- Keeps a steel clamp tube off the insulated face of a transformer yoke, so that cooling air can rise between them.
- The gap is 12. The tube is 100 high, with outside corners of R7.5.
- Fourteen stand upright along each clamp. Most are 58 apart.
- The tightest place is at each end of the yoke's insulating sheet, where only 13 of its length is left beside a tie plate.
- The clamp's studs press with 16 kN in all, so about 1.1 kN falls on each spacer.
- The core is earthed at one point only, so no current may pass from yoke to clamp here.
- The yoke runs warm, in room air of up to 40 °C.
- Yearly need: 16,800.

With 16,800 a year and a plain job, the spacer should be one saw cut. It is a length of pultruded glass-fibre bar, 12 x 10 in section with R2 edges, cut to the clamp's height of 100. GRP insulates, so the core keeps its single earth, and it is stiff enough to pass on the clamping force.

The 12 mm side fills the gap. The 10 mm width fits the 13 mm seat at the ends of the sheet. At a pitch of 58 it leaves 48 mm open between neighbours, so the bars block only about a sixth of the air's way.

The rounded edges leave a flat 6 mm wide, and the tube's own corners leave 85 mm of height in contact. The pressure is then 1,100 / (6 x 85) = 2.2 MPa, which is little for this material.

CAD program (FreeCAD, mm):

```python
"""Yoke spacer."""

import FreeCAD as App
import Part
from FreeCAD import Vector

PACKETS = ((172, 140), (216, 130), (240, 120), (264, 100), (292, 80))  # stack up to this step, width of its sheets
STACK = PACKETS[-1][0]
SHEET_T = 2
SPACER_W = 10
SPACER_R = 2
TIE_X = STACK / 2 + SHEET_T
TUBE_W = 50
TUBE_H = 100
CLAMP_X = 185
CLAMP_IN = CLAMP_X - TUBE_W / 2

length = CLAMP_IN - TIE_X
part = Part.makeBox(length, SPACER_W, TUBE_H, Vector(-length / 2, -SPACER_W / 2, -TUBE_H / 2))
upright_edges = [e for e in part.Edges if abs(e.CenterOfMass.z) < 1e-6]
part = part.makeFillet(SPACER_R, upright_edges)

result = part
Part.show(result)
```
